The knuckle turns a robot arm's elbow output through a right angle into the forearm. z runs along the joint's axis from the seam's middle, x along the forearm.

- Joint flange: 104.9 mm across, z = −7.75 to 5.75, twelve radial M4 threads at z = 0 from 15°.
- Elbow housing: its 113.8 mm mouth turns round your neck from z = −5 to −8.25. A 9.5 mm cover ring lies at z = 0 on a 113 mm seat.
- Forearm: axis at z = 58; spigot 86.9 mm across, x = 59.75 to 77.25, six radial M4 threads at x = 72, the first 30° from the z direction. The cover ring there is only 4.5 mm wide, on a 95 mm seat.
- Lid: at z = 121, with a 100 x 2 mm O-ring and three M3 screws on an 83 mm circle at 90°, 210° and 330°.

A cable loom turns the corner inside and must be reachable. Peak moment 204 N m. Splashing coolant. 150 a year.

Two hollow barrels that meet at a right angle call for a casting. At 150 a year that means a sand mould with a core, in A356, with 4.5 mm walls and a 7 mm blend where the barrels meet. Only the three open ends are machined, then it is painted with those ends masked: paint would fill the 0.06 mm gap round the joint flange and weaken the forearm's bond.

The joint end has a 105 mm socket with twelve countersunk holes for M4 screws. Its neck is 113 mm across, which leaves 0.4 mm all round in the turning mouth.

The forearm can't be held the same way: a countersunk M4 head is 9 mm wide, and the ring covers 4.5. So its 87 mm socket is bonded, and six headless screws pin it through 4.2 mm holes. Over 17.5 mm of length, 204 N m puts 204,000/(π × 43.5² × 17.5) = 2 N/mm² on the adhesive.

Under the lid, the end wall is 9 mm thick for the M3 threads and flat for the O-ring. A 71 mm opening in it lets the fingers, though not the whole hand, reach 63 mm down and guide the loom round the corner.

CAD program (FreeCAD, mm):

```python
"""Elbow knuckle."""

import math
import FreeCAD as App
import Part
from FreeCAD import Vector

CLEAR = {3: 3.4, 4: 4.5, 5: 5.5, 6: 6.6, 8: 9}
SUNK_HEAD = 2.24
RING_T = 2.5
LAP = 3
HEAD_SUNK = 0.1


class Seam:
    def __init__(self, r, width, screw, count, wall, deep, turns):
        self.r, self.width, self.screw, self.count, self.turns = r, width, screw, count, turns
        self.nose = r - RING_T
        self.socket = r - RING_T - wall
        self.floor = -width / 2 - deep
        self.tip = width / 2 + LAP


SEAM_M = Seam(59, 9.5, 4, 12, 4, 1, True)
FORE_ROOT = Seam(50, 4.5, 4, 6, 4, 10, False)
PILLAR_ANGLE = 90
PILLAR_R = 41.5
BELLY, TOP, LENGTH, WALL = 61, 58, 128, 4.5
BRANCH_Z, BRANCH_X, BLEND, LID = 58, 72, 7, 7
X, Y, Z = Vector(1, 0, 0), Vector(0, 1, 0), Vector(0, 0, 1)
HALF_TURN = App.Placement(Vector(), App.Rotation(Z, 180))
FLIP = App.Placement(Vector(), App.Rotation(X, 180))
BRANCH_PLACE = App.Placement(Vector(BRANCH_X, 0, BRANCH_Z), App.Rotation(Y, 90))


def polar(r, angle, z=0):
    return Vector(r * math.cos(math.radians(angle)), r * math.sin(math.radians(angle)), z)


def spokes_of(r, count, start=0):
    """Places round a cylinder, facing outward."""
    outward = App.Placement(Vector(r, 0, 0), App.Rotation(Y, 90))
    return [App.Placement(Vector(), App.Rotation(Z, start + 360 * k / count)) * outward for k in range(count)]


def section(*corners):
    """A closed outline of radius and height."""
    points = [Vector(r, 0, z) for r, z in corners]
    return Part.Face(Part.makePolygon(points + points[:1]))


def turned(outline, place):
    """Revolves an outline of radius and height about the place's z."""
    return outline.revolve(Vector(), Z, 360).transformed(place.toMatrix())


def rod(r, z0, z1, place):
    return Part.makeCylinder(r, z1 - z0, Vector(0, 0, z0)).transformed(place.toMatrix())


def barrel(inset=0):
    """The bellied outline of the knuckle with its lid, or of the room inside it."""
    low, high = Vector(SEAM_M.r - inset, 0, 0), Vector(TOP - inset, 0, LENGTH)
    side = Part.Arc(low, Vector(BELLY - inset, 0, BRANCH_Z), high).toShape()
    rest = [Part.makeLine(high, Vector(0, 0, LENGTH)),
            Part.makeLine(Vector(0, 0, LENGTH), Vector(0, 0, 0)),
            Part.makeLine(Vector(0, 0, 0), low)]
    return Part.Face(Part.Wire([side] + rest))


def tee():
    """The solid outer body of the knuckle: its barrel, and the branch blended into it."""
    body = turned(barrel(), HALF_TURN)
    body = body.fuse(rod(FORE_ROOT.r, -BRANCH_X, 20, BRANCH_PLACE)).removeSplitter()
    return body.makeFillet(BLEND, [e for e in body.Edges if isinstance(e.Curve, Part.BSplineCurve)])


def cut_socket(body, joint, place, bonded=False):
    """Machines the joint end or the forearm end: the ring's seat, the socket for the neighbour and the radial screw holes."""
    half, far = joint.width / 2, joint.r + 1
    if joint.turns:
        land = [(joint.nose, joint.tip)]
    else:
        land = [(joint.r + 0.5, joint.tip), (joint.r + 0.5, half), (joint.nose, half)]
    seat = section((0, joint.floor), (joint.socket, joint.floor),
                   (joint.socket, joint.tip - 0.5), (joint.socket + 0.5, joint.tip), *land,
                   (joint.nose, -half), (far, -half), (far, 30), (0, 30))
    body = body.cut(turned(seat, place))

    wall = joint.nose - joint.socket + 1
    if bonded:
        d = joint.screw + 0.2
        hole = section((0, 0.5), (d / 2, 0.5), (d / 2, -wall), (0, -wall))
    else:
        d = CLEAR[joint.screw]
        sink = SUNK_HEAD * joint.screw + 2 * HEAD_SUNK
        hole = section((0, 1), (sink / 2 + 1, 1), (d / 2, (d - sink) / 2), (d / 2, -wall), (0, -wall))
    spots = spokes_of(joint.nose, joint.count, start=180 / joint.count)
    return body.cut([turned(hole, place * spot) for spot in spots])


def knuckle_room():
    neck = SEAM_M.socket - 4
    limits = section((0, 10), (neck, 10), (BELLY, 24), (BELLY, end - 9), (0, end - 9))
    room = turned(barrel(WALL), HALF_TURN).common(turned(limits, HALF_TURN))
    return room.multiFuse([
        rod(neck, -60, 10, HALF_TURN),
        rod(PILLAR_R - 6, end - 12, end + 60, HALF_TURN),
        rod(FORE_ROOT.socket - 4, -BRANCH_X, 60, BRANCH_PLACE),
    ]).removeSplitter()


def knuckle_body():
    return tee().fuse(rod(SEAM_M.r, -20, 0, HALF_TURN)).removeSplitter()


end = LENGTH - LID
part = knuckle_body()
part = part.cut(Part.makeBox(200, 200, 20, Vector(-100, -100, end)))
part = part.cut(knuckle_room())
part = cut_socket(part, SEAM_M, FLIP)
part = cut_socket(part, FORE_ROOT, BRANCH_PLACE, bonded=True)
part = part.cut([Part.makeCylinder(3 / 2, 9.5, polar(PILLAR_R, PILLAR_ANGLE + 120 * k, end - 9)) for k in range(3)])

result = part
Part.show(result)
```
